One of the blowers in a capillary oven sits in the upper left corner, where a user's hand passes when changing the capillaries. This guard keeps fingers and loose capillaries off it.

Datum: the blower's centre, on the oven's front face; (x right, z up).

- The blower is 46 mm across, its front 11 mm behind the face. It draws air from the front through a ring of 20 to 32 mm diameter.
- The oven's opening ends at x −36 and z 37. On the rim beyond are M3 threads at (−42, −14) and (10, 43).
- The door's gasket lands on the rim outside x −49 and z 51, with a 40 mm corner radius. Leave its path free.
- The shut door's insulation is 8 mm in front of the face.
- Air at 18 to 65 °C, at times with condensation.
- Quantity: 400 a year.

A flat plate across the corner, with a ring of mesh on its back, is enough, because the oven's own rim can hold it on two sides. I cut the plate by laser from 1.52 mm aluminium, which does not rust in condensation, and powder coat it. There are no bends.

The left and top edges rest on the rim and stop 2 mm inside the gasket's path. The upper left corner has the same 40 mm radius as the gasket, so the gap does not close there. Two 3.4 mm holes take the M3 screws. With their heads, the cover stands 3.2 mm proud and clears the door's insulation by 4.8 mm.

The blower's inlet ring has π/4 × (32² − 20²) = 490 mm² of area. Three slots of 11 × 5 mm give only 165 mm², so the plate does not close off the blower: its right and most of its lower edge stand free over the opening, and air also enters behind them. The slots are too narrow for a finger. With the plate alone the free edges would not be safe, though: the gap before the blower is 11 mm, and its inlet begins 28 mm in from the cover's right edge, so a fingertip could reach it from behind, and a loose capillary could be drawn in there even with the door shut. So a ring of stainless steel mesh, 38 mm across, stands on the cover's back round the inlet and closes the gap to the blower. The mesh is 10.5 mm high, and a bead of epoxy paste on the powder coat holds it and fills the last 0.5 mm. The cover is first screwed on while the paste is soft, so that the blower itself pushes the ring to its depth. With 0.5 mm wire and 2 mm openings the ring has 4 rows of 47 openings, which give 4 × 47 × 2² = 752 mm² for the air, more than the inlet's 490 mm².

The ring does not guard the blower's outlet, which opens to the right behind the plate and, at about 20 mm wide, lets a fingertip in. Mesh there would take over a third of the opening, so I ask the control board's designer to switch this blower off whenever the oven door is open. Without that, the outlet stays a risk to fingers.

CAD program (OpenSCAD, mm):

```openscad
// Blower cover, in the whole product's coordinates: x right, y back, z up.
// The brief's datum, the blower's centre on the oven's front face, lies at (88, 28, 682).

$fn = 96;

SHEET = 1.52;  // stock thickness
OVEN_Y = 28;
FAN_COVER = [[46, 668], [98, 725]];  // its screws, (x, z)
BLOWER = [88, 682];  // its centre, (x, z)
BLOWER_GAP = 11;  // from the oven's front face back to the blower
RING = 38;  // outside diameter of the mesh ring round the blower's inlet
WIRE = 0.5;
OPENING = 2;  // of the mesh
eps = 0.01;

function unit(v) = v / norm(v);

// Points of the arc that rounds corner p between its neighbours a and b, counterclockwise.
function arc(a, p, b, r, steps = 24) =
    let (
        u = unit(a - p),
        v = unit(b - p),
        centre = p + unit(u + v) * r / sqrt((1 - u * v) / 2),
        start = atan2(u[0], -u[1]),
        turn = 180 - acos(u * v)
    )
    [for (i = [0:steps]) centre + r * [cos(start + turn * i / steps), sin(start + turn * i / steps)]];

// A face through corners [u, v, radius], counterclockwise.
module outline(corners) {
    n = len(corners);
    xy = [for (c = corners) [c[0], c[1]]];
    polygon([
        for (i = [0:n - 1])
            each arc(xy[(i + n - 1) % n], xy[i], xy[(i + 1) % n], corners[i][2])
    ]);
}

// Holes from the front face backwards, at places (x, z).
module drill(places, d, depth) {
    for (p = places)
        translate([p[0], OVEN_Y - SHEET - eps, p[1]])
            rotate([-90, 0, 0])
                cylinder(d = d, h = depth + eps);
}

// Stainless steel mesh that keeps fingertips and capillaries out of the inlet.
// It stands on the blower's front; the last 0.5 mm before the cover is its bead of epoxy.
module mesh_ring() {
    pitch = WIRE + OPENING;
    count = round(PI * (RING - WIRE) / pitch);
    translate([BLOWER[0], OVEN_Y + BLOWER_GAP, BLOWER[1]])
        rotate([90, 0, 0])
            difference() {
                linear_extrude(height = BLOWER_GAP + eps)
                    difference() {
                        circle(d = RING);
                        circle(d = RING - 2 * WIRE);
                    }
                for (row = [0:3])
                    translate([0, 0, WIRE + row * pitch])
                        linear_extrude(height = OPENING)
                            for (i = [0:count - 1])
                                rotate(360 * i / count)
                                    translate([RING / 2 - 2 * WIRE, -OPENING / 2])
                                        square([3 * WIRE, OPENING]);
            }
}

module cover() {
    difference() {
        translate([0, OVEN_Y, 0])
            rotate([90, 0, 0])
                linear_extrude(height = SHEET)
                    outline([[41, 640, 20], [55, 625, 8], [110, 625, 10],
                             [143, 695, 25], [124, 731, 20], [41, 731, 40]]);
        for (p = [[62, 692, -55], [114, 701, 25], [72, 646, 35]])
            translate([p[0], OVEN_Y, p[1]])
                rotate([0, p[2], 0])
                    cube([11, 6, 5], center = true);
        drill([[104, 635]], 8, 3);
        drill(FAN_COVER, 3.4, 3);
    }
    mesh_ring();
}

cover();
```
